Two jaws of a grapple are kept in step by a pair of links. Each link has a round eye at both ends, and the part wanted here is what joins the eyes.

The eyes' centres are 617.2 mm apart. One eye is 65 mm across and the other 80, and the 80 mm one is 40 mm long along its pin. Across the link there is 42 mm between the neighbouring plates. When one jaw jams, the link pushes with up to 144 kN or pulls with up to 124 kN; in normal work it carries much less. It hangs in the open under a crane, gets wet and dirty, and is painted over with the eyes in place. Plan for 600 a year.

A straight strut between two eyes can be a plain flat bar. At 50 × 20 the push gives 144 kN / 1,000 mm² = 144 MPa, so S355 is enough and welds easily to the eyes.

Buckling sets the thickness. Taken as hinged at both eye centres and bending the thin way, the bar holds π² × 210,000 × 33,300 / 617² = 181 kN, above the 144. The eyes' grip on their pins adds to that. At 20 mm it also leaves 10 mm on each side of the 40 mm eye for the weld.

Each end is cut to a hollow that fits its eye with 0.2 mm to spare, so the eye finds its place by itself and a push bears on the whole curve. The horns beside each hollow end in blunt 3 mm lands, because sharp points would burn away in welding. Laser cutting gives both hollows in one pass. The edges are drawn square, and tumbling breaks them before the bar is welded.

CAD program (CadQuery, mm):

```python
"""Link bar. Each end is saddled to its eye, between two blunt horns."""

from math import cos, hypot, radians, sin, sqrt
import cadquery as cq


def polar(r, angle):
    return r * cos(radians(angle)), r * sin(radians(angle))


PIVOT_X = 310
LEVER = polar(82, 155)
LINK_PIN = polar(82, -14)  # on the inner jaw, which it makes lead as the tips pass
LINK_RUN, LINK_DROP = 2 * PIVOT_X - LEVER[0] - LINK_PIN[0], LEVER[1] - LINK_PIN[1]
LINK_L = hypot(LINK_RUN, LINK_DROP)
WELD_GAP = 0.4
EYE_D = 65
SHORT_EYE_D = 80
BAR_H, BAR_T, BAR_LAND = 50, 20, 3

seats = (EYE_D + WELD_GAP) / 2, (SHORT_EYE_D + WELD_GAP) / 2
start, end = (sqrt(r**2 - (BAR_H / 2 - BAR_LAND) ** 2) for r in seats)
bar = (
    cq.Workplane("XY", origin=(start, 0, 0))
    .box(LINK_L - start - end, BAR_H, BAR_T, centered=(False, True, False))
)
for x, r in zip((0, LINK_L), seats):
    bar = bar.cut(cq.Workplane("XY", origin=(x, 0, 0)).circle(r).extrude(BAR_T))

result = bar
```
